Carries and drives one wheel of a pipe crawler. Distances run outward from the hull's middle plane.

- Bevel wheel, rear axles only: bore 11, from 19 to 37, 4 mm key, E-clip DIN 6799 9 at its inner end.
- Bearing 6002 (bore 15): 37 to 46. A 1.5 mm shim follows.
- Spur gear: bore 15, 47.5 to 57.5, 5 mm key.
- Bearing 6903 (bore 17): 59 to 66.
- Two lip seals for a 15 mm shaft: 67 to 81.
- Wheel hub: bore 12, 84 to 122, 4 mm key, held by an M6 end bolt with a washer.
- Bevel, gear and inner bearing go on from the inner end, the rest from the outer.
- Loads: 18 N·m peak; 240 N radial at 109; 100 N sideways at 110 radius. 46 rpm.
- Gritty sewage outside the seals. 600 a year, front and rear together.

Seal lips with grit under them wear a soft shaft, and sewage rusts a plain steel one. 420 stainless resists rust and can be induction hardened. The end stays soft for its M6 thread.

One drawing serves all four corners. The front axles carry an unused 11 mm seat, which costs less than a second part.

Diameters step up from both ends to a 20 mm collar between 57.5 and 59. It locates gear and inner bearing from one side and the outer bearing from the other. The 17 mm seat stands above the 15 mm seal track, so that bearing slides over the track without scoring it.

The seals are less well served. Their lips need a lead-in from about 13 mm, and the track's edge at 84 has only a 0.4 mm chamfer, from 14.2, which can cut them. A longer cone would eat the shoulder that the hub is clamped against. So the seals go on over a fitting sleeve, 12 mm inside and 15.2 outside, with a nose tapered from 13. It is pushed over the hub seat up to the shoulder, where its countersunk end covers the chamfer, and is drawn off once the seals are on their track. The seal carrier's 15.6 mm mouth passes over it.

The 11 mm seat, less its keyway, sees about 80 MPa in torsion. At the hub's keyway, bending is (240 × 23 + 100 × 110)/133 = 124 MPa. The axle ends at 121, so the bolt clamps the hub and not the shaft.

It is turned, keyed and hardened; then all seats are ground in one holding, which keeps them concentric. That holding is between centres: a 60° centre in the inner end, 5 mm across, and a 60° countersink at the M6 hole, 8 mm across. Without them, the seats on the two sides of the collar would take two holdings. The countersink is 2.6 mm deep, which leaves the hub's bolt 12 − 2.6 = 9.4 mm of full thread, one and a half times its diameter.

The part in CadQuery (millimetres):

```python
"""Axle."""

import cadquery as cq

UP = (0, 0, 1)
RIGHT = (1, 0, 0)
PITCH = {2: 0.4, 2.5: 0.45, 3: 0.5, 4: 0.7, 5: 0.8, 6: 1, 8: 1.25}
TAP_DRILL = {2: 1.6, 2.5: 2.05, 3: 2.5, 4: 3.3, 5: 4.2, 6: 5, 8: 6.8}
LEAD_IN = 0.4
SLIP = 0.03
K5 = 0.01
HUB_X = 84
HUB_BOLT_GRIP = 12
GEAR_X = 47.5
GEAR_W = 10
B6002 = (15, 32, 9, 20.4)
B6903 = (17, 30, 7, 21.2)
HULL_X = 59
POCKET_X = 46
AXLE_FROM, AXLE_TO, BEVEL_SEAT, HUB_SEAT, COLLAR_D = 16, 121, 11, 12, 20
INNER_BEARING_X = POCKET_X - B6002[2]
BEVEL_KEY, GEAR_KEY, HUB_KEY = (4, 20, 16), (5, 47.5, 10), (4, 86, 20)  # DIN 6885 A: width, start along z, length
CLIP_X, CLIP_GROOVE, CLIP_T = 17.85, 9, 1.1  # DIN 6799 9
SEAL_TRACK = 15  # the seals go on over a fitting sleeve, which covers its outer edge
CENTRE_D, CENTRE_PILOT, BOLT_CENTRE_D = 5, (2.5, 5.3), 8  # the seats are ground between these; pilot: diameter, depth


def turned(d, start, to, ends):
    """One step of the shaft, with a lead-in at the selected ends."""
    step = cq.Workplane("XY", origin=(0, 0, start)).circle(d / 2).extrude(to - start)
    return step.faces(ends).edges().chamfer(LEAD_IN)


def shaft_groove(root, start, width):
    return cq.Workplane("XY", origin=(0, 0, start)).circle(root / 2 + 3).circle(root / 2).extrude(width)


def key_seat(shaft, width, start, length):
    """A closed keyway on the shaft's +x side, 0.6 of the key deep."""
    plane = cq.Plane((shaft / 2 - 0.6 * width, 0, start + length / 2), UP, RIGHT)
    return cq.Workplane(plane).slot2D(length, width).extrude(width)


axle = (
    turned(BEVEL_SEAT - SLIP, AXLE_FROM, INNER_BEARING_X, "<Z")
    .union(turned(B6002[0] + K5, INNER_BEARING_X, GEAR_X + GEAR_W, "<Z"))
    .union(turned(COLLAR_D, GEAR_X + GEAR_W, HULL_X, "|Z"))
    .union(turned(B6903[0] + K5, HULL_X, HULL_X + B6903[2], ">Z"))
    .union(turned(SEAL_TRACK, HULL_X + B6903[2], HUB_X, ">Z"))
    .union(turned(HUB_SEAT - SLIP, HUB_X, AXLE_TO, ">Z"))
    .cut(shaft_groove(CLIP_GROOVE, CLIP_X, CLIP_T + 0.05))
)
for shaft, key in ((BEVEL_SEAT, BEVEL_KEY), (B6002[0], GEAR_KEY), (HUB_SEAT, HUB_KEY)):
    axle = axle.cut(key_seat(shaft, *key))

# blind thread for the hub bolt, and a 60 degree centre at each end
thread = HUB_BOLT_GRIP + 2 * PITCH[6]
axle = (
    axle.faces(">Z").workplane(origin=(0, 0, AXLE_TO))
    .cskHole(TAP_DRILL[6], BOLT_CENTRE_D, 60, depth=thread + 1.6 * PITCH[6])
    .faces(">Z").workplane(origin=(0, 0, AXLE_TO))
    .hole(6, thread)
    .faces("<Z").workplane(origin=(0, 0, AXLE_FROM))
    .cskHole(CENTRE_PILOT[0], CENTRE_D, 60, depth=CENTRE_PILOT[1])
)

result = axle
```
